Where a strut's cable enters its connector box, a side piece has to hold the cable's socket and close the box. The box stands on the base. Datum: centre of the base's underside, u outward, w across, z up.

- The lid's top is at z 19. This piece lies on it, is joined to it there, and may cover it from w −9 outward.
- The base's top is at z 12. A notch in it, 11.5 mm wide with its floor at z 4, runs outward at 45° between +u and −w, its middle 35.2 mm from the centre.
- Socket: 8 mm thread, 10.5 mm flange on the outside, centred at u 79.1, w −29.3, z 11, facing out along the notch. Its leads already carry a board plug and must come out with it.
- An M2 thread in the base at u 87.3, w −25.9.

A snagged cable pulls with up to 50 N. Quantity: 600 a year.

It is cut by laser from 1 mm stainless 304 and bent, like any small bracket at 600 a year.

The top lies at z 19 to 20, directly on the lid, with a wide lap for the joint. One wall is bent down across the notch and carries the socket in an 8.1 mm hole. Its lower part is 10.5 mm wide, so it drops into the notch, and it ends at z 5.5, just above the floor. A 3 mm slit opens the hole downward; the leads pass through it, so the socket is changed with its board plug on.

Beside the notch the same wall turns out into a foot with a 2.2 mm hole for the M2 screw. It holds the wall close to the socket, where the cable pulls. A second wall runs along the notch down to the base's top and closes the side. How the thin wall stands 50 N is to be tested.

The model, in FreeCAD:

```python
"""Box wing left."""

import math
import FreeCAD as App
import Part
from FreeCAD import Vector

BASE_T = 12
NOTCH_ANGLE = 45
SHEET_T, BEND_R, LID_TOP = 1, 1, 19
LID_U = (55.5, 106.7)
LID_W = 22.5
WING_TOP, WING_W = LID_TOP + SHEET_T, 9  # a wing laps over the lid on each side
LID_PORT, LID_WING = 76.6, -28.5  # a wing's walls, along and across the notch
WING_SLIT = (6.5, 1, 2.5)  # from the port's corner, width, height
PORT_ACROSS, PORT_Z, PORT_WALL, PORT_FOOT = -35.2, 11, (-40.4, -29.9), 5.5
TAB_EDGE, TAB_END, TAB_SCREW = -41.2, 82.5, (80, -43.4)
FERRULE_D = 8
FERRULE_HOLE_D = FERRULE_D + 0.1
TAB_HOLE_D = 2.2
SLIT_W = 3  # lets the cores out sideways, so that a cable or socket is changed with its board plug on
ROOT2 = math.sqrt(2)
UP = Vector(0, 0, 1)


def turn(point, angle):
    c, s = math.cos(math.radians(angle)), math.sin(math.radians(angle))
    return (point[0] * c - point[1] * s, point[0] * s + point[1] * c)


def in_notch(along, across):
    return turn((along, across), NOTCH_ANGLE)


def shape(points, origin=Vector(0, 0, 0), x_dir=Vector(1, 0, 0), y_dir=Vector(0, 1, 0)):
    """A flat face with these corners."""
    corners = [origin + x_dir * x + y_dir * y for x, y in points]
    return Part.Face(Part.makePolygon(corners + corners[:1]))


SETBACK = BEND_R + SHEET_T
EDGE_W = LID_W - SETBACK
WING_INNER, WING_OUTER = ((LID_PORT - SETBACK) * ROOT2 - EDGE_W, EDGE_W), in_notch(LID_PORT - SETBACK, LID_WING - SETBACK)
WING_BACK = [(u, u + (LID_WING - SETBACK) * ROOT2) for u in (LID_U[0] + SETBACK, LID_U[0])]
PORT_START = turn(WING_INNER, -NOTCH_ANGLE)[1]
WING_FLAT = [WING_INNER, WING_OUTER, *WING_BACK, (LID_U[0], WING_W), (WING_W - PORT_START * ROOT2, WING_W)]
WING_WALL_H = WING_TOP - SETBACK - BASE_T
SLIT_TOP = WING_TOP - SETBACK - PORT_Z + SLIT_W  # within the socket's hole


def wing_walls():
    """For each wall: the ends of its bend, and its outline below the bend as (along, down). First the wall that carries the cable's socket and the foot, then the one along the notch."""
    b, c, d = WING_FLAT[:3]
    deep, tab = WING_TOP - SETBACK - PORT_FOOT, WING_WALL_H - SETBACK
    slit, low, high = (t - PORT_START for t in (TAB_EDGE, *PORT_WALL))
    gap = [(PORT_ACROSS - PORT_START + side * SLIT_W / 2, down) for side, down in ((1, deep), (1, SLIT_TOP), (-1, SLIT_TOP), (-1, deep))]
    port = [(0, 0), (math.dist(b, c), 0), (math.dist(b, c), 1), (high, 1), (high, deep), *gap, (low, deep), (low, tab - 1), (slit, tab - 1), (slit, tab), (0, tab)]
    (start, width, height), hem = WING_SLIT, WING_WALL_H
    side = [(0, 0), (math.dist(c, d), 0), (math.dist(c, d), hem), (start + width, hem), (start + width, hem - height), (start, hem - height), (start, hem), (0, hem)]
    return [(b, c, port), (c, d, side)]


def quarter(centre, x_dir, y_dir, radius=BEND_R, thickness=SHEET_T):
    """The section of a bend."""
    outer = radius + thickness
    middle = (x_dir + y_dir) * (1 / ROOT2)
    return Part.Face(Part.Wire([
        Part.Arc(centre + x_dir * outer, centre + middle * outer, centre + y_dir * outer).toShape(),
        Part.LineSegment(centre + y_dir * outer, centre + y_dir * radius).toShape(),
        Part.Arc(centre + y_dir * radius, centre + middle * radius, centre + x_dir * radius).toShape(),
        Part.LineSegment(centre + x_dir * radius, centre + x_dir * outer).toShape(),
    ]))


PORT_AT = in_notch(LID_PORT, PORT_ACROSS)


def folded(flat, walls, top):
    """A sheet at this height, with its walls bent down."""
    sheet = shape(flat, Vector(0, 0, top)).extrude(Vector(0, 0, -SHEET_T))
    parts = []
    for p, q, outline in walls:
        along = (Vector(*q) - Vector(*p)).normalize()
        out, start = along.cross(UP), Vector(*p, top - SETBACK)
        parts.append(quarter(start, out, UP).extrude(along * math.dist(p, q)))
        parts.append(shape([(s, -h) for s, h in outline], start + out * BEND_R, along, UP).extrude(out * SHEET_T))
    return sheet.multiFuse(parts).removeSplitter()


def make_box_wing_right():
    out, across, toe = Vector(*in_notch(1, 0)), Vector(*in_notch(0, 1)), LID_PORT + BEND_R
    foot = across * PORT_START
    bend = quarter(foot + out * toe + UP * (BASE_T + SETBACK), out * -1, UP * -1)
    tab = shape([(toe, BASE_T), (TAB_END, BASE_T), (TAB_END, BASE_T + SHEET_T), (toe, BASE_T + SHEET_T)], foot, out, UP)
    wing = folded(WING_FLAT, wing_walls(), WING_TOP)
    wing = wing.multiFuse([outline.extrude(across * (TAB_EDGE - PORT_START)) for outline in (bend, tab)]).removeSplitter()
    screw_hole = Part.makeCylinder(TAB_HOLE_D / 2, WING_TOP, Vector(*in_notch(*TAB_SCREW), 0))
    # the seam of the socket's hole points down, into the slit
    port_hole = Part.makeCylinder(FERRULE_HOLE_D / 2, SHEET_T)
    port_hole.Placement = App.Placement(
        Vector(*PORT_AT, PORT_Z) - out * SHEET_T,
        App.Rotation(UP * -1, across * -1, out, "ZXY"),
    )
    return wing.cut(screw_hole).cut(port_hole).removeSplitter()


wing = make_box_wing_right().mirror(Vector(0, 0, 0), Vector(0, 1, 0))

result = wing
Part.show(result)
```
